Job: stiffen a thin equipment tray, from above, where a drone's cargo latch hangs from it. The same piece carries a servo power hub. One per aircraft, 60 a year.

Datum: the aircraft's middle, at the tray's top face. The tray is 3 mm thick. Upright side frames, 3 mm thick, have their inner faces at ±96 mm. A 22 mm carbon spar tube crosses just ahead of the piece, with its axis 28 mm above the tray, and is bonded to the piece's front face. The hub, 80 wide and 30 high, sticks to the front face over the spar, with its centre 57 mm above the tray. Battery packs may stand right behind, so nothing should project there.

The latch pulls down with up to 292 N, close to the middle: 147 N from the cargo (6 kg at 2.5 g), and 145 N from the rubber buffers, 66 mm to each side, that keep the cargo box level when its load lies 65 mm off centre. Dry, −5 to 40 °C.

A load in the middle of a 192 mm span calls for depth, not thickness. A 3 mm plywood plate on edge gives it with little mass, and a laser cuts it complete with its tabs.

The plate is 40 mm high at the sides. An 80 mm wide middle rises to 72 mm, which backs the hub over its full height and adds depth where the bending is greatest. Two slots, 36 × 10 mm, interrupt the sides. Their inner ends are the weakest section: half the load, 146 N, at 52 mm from the side frame makes 7.6 N m, or about 14 MPa on the wood that is left. Birch plywood with its face grain along the span bears twice that.

A tab 8 mm high at each end enters the side frames, and two 12 mm tabs go down through the tray. They place the piece and back up the glue along its lower edge. Both faces stay flat, for the spar and hub in front and the packs behind.

The model, in build123d:

```python
"""Spar frame. Stiffens the tray over the latch; its middle rises to carry the servo hub.

Drawn flat: x runs across the aircraft from its middle, y is the height above the ground, with the tray's top face at y = 324,
and z runs forward from the middle of the plate's thickness.
"""

from build123d import *

PLY = 3
TAB = 12
BOND = 0.15
SIDE_FRAME_Y = 97.5
TRAY_Z = 321
HUB = (16, 80, 30)
HUB_Z = 381


def plate(outline, rounds=(), slots=(), squares=(), tabs=(), thickness=PLY):
    """A flat piece with round holes (x, y, d), slots with round ends, square cuts and tabs (x, y, length, height)."""
    with BuildPart() as flat:
        with BuildSketch():
            add(outline)
            for x, y, length, height in tabs:
                with Locations((x, y)):
                    Rectangle(length, height)
            for x, y, d in rounds:
                with Locations((x, y)):
                    Circle(d / 2, mode=Mode.SUBTRACT)
            for x, y, length, height in slots:
                with Locations((x, y)):
                    RectangleRounded(length, height, min(min(length, height) / 2 - 0.5, 10), mode=Mode.SUBTRACT)
            for x, y, length, height in squares:
                with Locations((x, y)):
                    Rectangle(length, height, mode=Mode.SUBTRACT)
        extrude(amount=thickness / 2, both=True)
    return flat.part


SPAR_FRAME_TAB = (331, 8)
SPAR_FRAME_TAB_Y = 30

floor = TRAY_Z + PLY
with BuildSketch() as outline:
    with Locations((0, floor)):
        Rectangle(2 * SIDE_FRAME_Y - PLY - BOND, 40, align=(Align.CENTER, Align.MIN))
        RectangleRounded(HUB[1], HUB_Z + HUB[2] / 2 - floor, 3, align=(Align.CENTER, Align.MIN))

result = plate(outline.sketch, slots=[(y, floor + 11, 36, 10) for y in (-62, 62)],
             tabs=[(0, SPAR_FRAME_TAB[0], 2 * SIDE_FRAME_Y + PLY, SPAR_FRAME_TAB[1]), *((side * SPAR_FRAME_TAB_Y, floor, TAB, 2 * PLY) for side in (1, -1))])
```
